Three planet gears form the fast stage of the reducer in a conveyor roller, between a 12-tooth steel sun (profile shift +0.3) and a fixed 60-tooth ring, both of module 0.5. Each turns on a hardened 4 mm dowel, 9 mm off the roller's axis, at about 2,540 rpm relative to the dowel, between a steel thrust washer and a carrier disc whose faces are 6.4 mm apart; the dowel stands in the disc and ends 0.7 mm short of the washer. At the start the sun brings 0.15 Nm, shared by the three, in either direction; the grease is for life, the reducer may reach 85 °C, and 150,000 gears are needed a year.

Sliding on the dowel is the hard part of this gear's life: π × 0.004 × 2,540 / 60 = 0.53 m/s, without a bearing, at up to 85 °C. Acetal would be too hot there, so the gear is moulded in PEEK, which also needs no bush.

- **Teeth:** 24, since (60 - 12) / 2 = 24 fits between sun and ring. The profile shift of -0.3 answers the sun's +0.3 and keeps the 9 mm centre distance.
- **Width:** 6 mm, which leaves 0.4 mm of end play. Each mesh carries 0.15 / (3 × 0.003) = 17 N, so the dowel takes 33 N. Over the 5.1 mm of full dowel in the bore that is about 1.6 MPa.
- **Bore:** 4.22 mm, running directly on the dowel.
- **Gate groove:** a ring 0.5 mm deep in the face toward the carrier disc. The gate's stub stays below the surface there and cannot scrape on the disc.

The part in CadQuery (millimetres):

```python
"""First planet."""

from math import acos, cos, degrees, pi, radians, sin, tan
import cadquery as cq

MODULE, SHIFT, BACKLASH = 0.5, 0.3, 0.03
PLANET1_Z = 24
FACE1 = 6
GATE_R, GATE_SUNK = 3.7, 0.5  # a groove keeps the first planet's gate under its running face
PLANET1_BORE = 4.22


def section(*points):
    """Half section of a round piece, from (radius, z) corners."""
    return cq.Workplane("XZ").polyline(points).close()


def polar(radius, angle):
    return radius * cos(radians(angle)), radius * sin(radians(angle))


def planet_outline(teeth, shift, backlash):
    """Outline of a 20 degree involute gear, with a gap on +x."""
    pitch, angle = MODULE * teeth / 2, radians(20)
    base, tip, root = pitch * cos(angle), pitch + MODULE * (1 + shift), pitch - MODULE * (1.25 - shift)
    half = (MODULE * (pi / 2 + 2 * shift * tan(angle)) - backlash) / (2 * pitch) + tan(angle) - angle
    flank = [(r, degrees(half - tan(acos(base / r)) + acos(base / r))) for r in (base, (base + tip) / 2, tip)]
    foot, top, step = flank[0][1], flank[-1][1], 360 / teeth
    middle = flank[1]

    outline = cq.Workplane("XY").moveTo(*polar(root, step / 2 - foot))
    for k in range(teeth):
        mid = (k + 0.5) * step
        outline = (
            outline.lineTo(*polar(base, mid - foot))
            .threePointArc(polar(middle[0], mid - middle[1]), polar(tip, mid - top))
            .lineTo(*polar(tip, mid + top))
            .threePointArc(polar(middle[0], mid + middle[1]), polar(base, mid + foot))
            .lineTo(*polar(root, mid + foot))
        )
        if k < teeth - 1:
            outline = outline.lineTo(*polar(root, mid + step - foot))
    return outline.close()


def planet(teeth, face, bore, backlash):
    return planet_outline(teeth, -SHIFT, backlash).moveTo(0, 0).circle(bore / 2).extrude(face)


groove = section(
    (GATE_R - 1, FACE1),
    (GATE_R - 0.8, FACE1 - GATE_SUNK),
    (GATE_R + 0.8, FACE1 - GATE_SUNK),
    (GATE_R + 1, FACE1),
).revolve(360, (0, 0, 0), (0, 1, 0))

result = planet(PLANET1_Z, FACE1, PLANET1_BORE, 2 * BACKLASH).cut(groove)
```
